- Keeps the outer rings of two ball bearings apart, in a wheelchair's wheel hubs and caster heads alike.
- Bearings: 17 × 35 × 10 mm, pressed into a 34.98 mm bore. The facing sides of their outer rings are 28 mm apart.
- Inside it, a second spacer of 22 mm diameter and 28 mm length separates the inner rings, which are 22.8 mm across. The two sets turn relative to each other.
- Axial load: up to 500 N, from the chair's weight on a caster.
- Sealed from weather by its neighbours.
- 40 a year.

It must touch the outer rings and nothing else. A 31 mm bore stands more than 4 mm clear of the inner rings all round. The outside is 34.8 mm, which drops through the 34.98 mm bore without force once the first bearing is home.

That leaves a 1.9 mm wall. Its cross-section is 196 mm², so 500 N is under 3 MPa and aluminium is ample.

The length is what matters. It has to equal the inner spacer's 28 mm, or tightening the nut on the inner rings would side-load the balls. I turn it from 6061 bar and face both ends to length. The 0.3 mm chamfers keep burrs off the bearing faces. One size serves hub and caster, so nobody can mix them up.

The model, in FreeCAD:

```python
"""Outer spacer."""

import FreeCAD as App
import Part
from FreeCAD import Vector

B6003 = (17, 35, 10, 22.8)
HUB_FACE = 94
HUB_BEARING_Z = (46, HUB_FACE - B6003[2])
HUB_GAP = HUB_BEARING_Z[1] - HUB_BEARING_Z[0] - B6003[2]


def sleeve(bore, outside, length, edge=0.3):
    blank = Part.makeCylinder(outside / 2, length).cut(Part.makeCylinder(bore / 2, length))
    rims = [e for e in blank.Edges if isinstance(e.Curve, Part.Circle)]
    return blank.makeChamfer(edge, rims)


result = sleeve(31, 34.8, HUB_GAP)
Part.show(result)
```
